The side walls of our conveyor come in sections that are bolted end to end on site with hand tools. Each wall end needs a flange for that joint. It has to suit left and right walls and both ends, so that any two sections fit.

The wall is a 2.5 mm sheet that rises 610 above bed level. Its top is folded outward to 41 from the inner face, with an outer bend radius of 5, and ends in a lip turned 22 down. The flange closes this profile and must not stand out past it.

Joints of this height share one hole pattern for M8 flange bolts, 18 across the flange: 22 from the wall's inner face, at 32, 146, 260, 337, 451 and 565 above the bed. A socket must reach every one.

Someone may push outward on the top of a joint with 500 N. There are 25 in a machine, so 7,500 a year.

A flat bar, 610 x 41 and 5 thick, laser-cut from S235, closes the wall's profile exactly. It is welded to the sheet's end and powder-coated with it. Having no bend, it has no hand: turned over, it fits the other side or the other end.

The two top corners are rounded to 5 to follow the sheet's folds, so nothing sharp stands out at the joint.

The six 9 holes follow the common pattern. They leave 10 between a bolt's flange and the sheet, and the top hole lies 23 below the lip's edge, so a socket reaches them all.

The bar stands on edge to an outward push. Two bolted bars, with the sheet left out of account, have a section modulus of 2 x 1,350 mm³ through the lowest hole. There 500 N acts on a lever of 578, which gives 500 x 578 / 2,700 = 107 MPa, under half of yield. The sheet below the bars is still to be tested.

The model, in CadQuery:

```python
"""Wall bar. X = 0 is the belt's middle, so the wall's inner face lies at X = 470; Z = 0 is bed level."""

import cadquery as cq

CLEAR = {4: 4.5, 5: 5.5, 6: 6.6, 8: 9, 10: 11, 12: 13.5, 16: 17.5}
BED_X = 470
WALL_T = 2.5
WALL_H = 610
CAP_W = 41
BAR_T, BAR_X, BAR_EDGE = 5, BED_X + 22, 30  # bolting flanges, their bolts, and the least metal above one
BAR_HOLES = (32, 146, 260, 337, 451, 565)
TALL_HOLES = (*BAR_HOLES, 717, 869)


def bar_holes(height):
    return [z for z in TALL_HOLES if z < height - BAR_EDGE]


height = WALL_H

holes = (
    cq.Workplane("XZ")
    .pushPoints([(BAR_X, z) for z in bar_holes(height)])
    .circle(CLEAR[8] / 2)
    .extrude(BAR_T, both=True)
)

bar = (
    cq.Workplane("XZ", origin=(BED_X, 0, 0))
    .rect(CAP_W, height, centered=False)
    .extrude(BAR_T / 2, both=True)
    .edges("|Y and >Z")
    .fillet(2 * WALL_T)
    .cut(holes)
)

result = bar
```
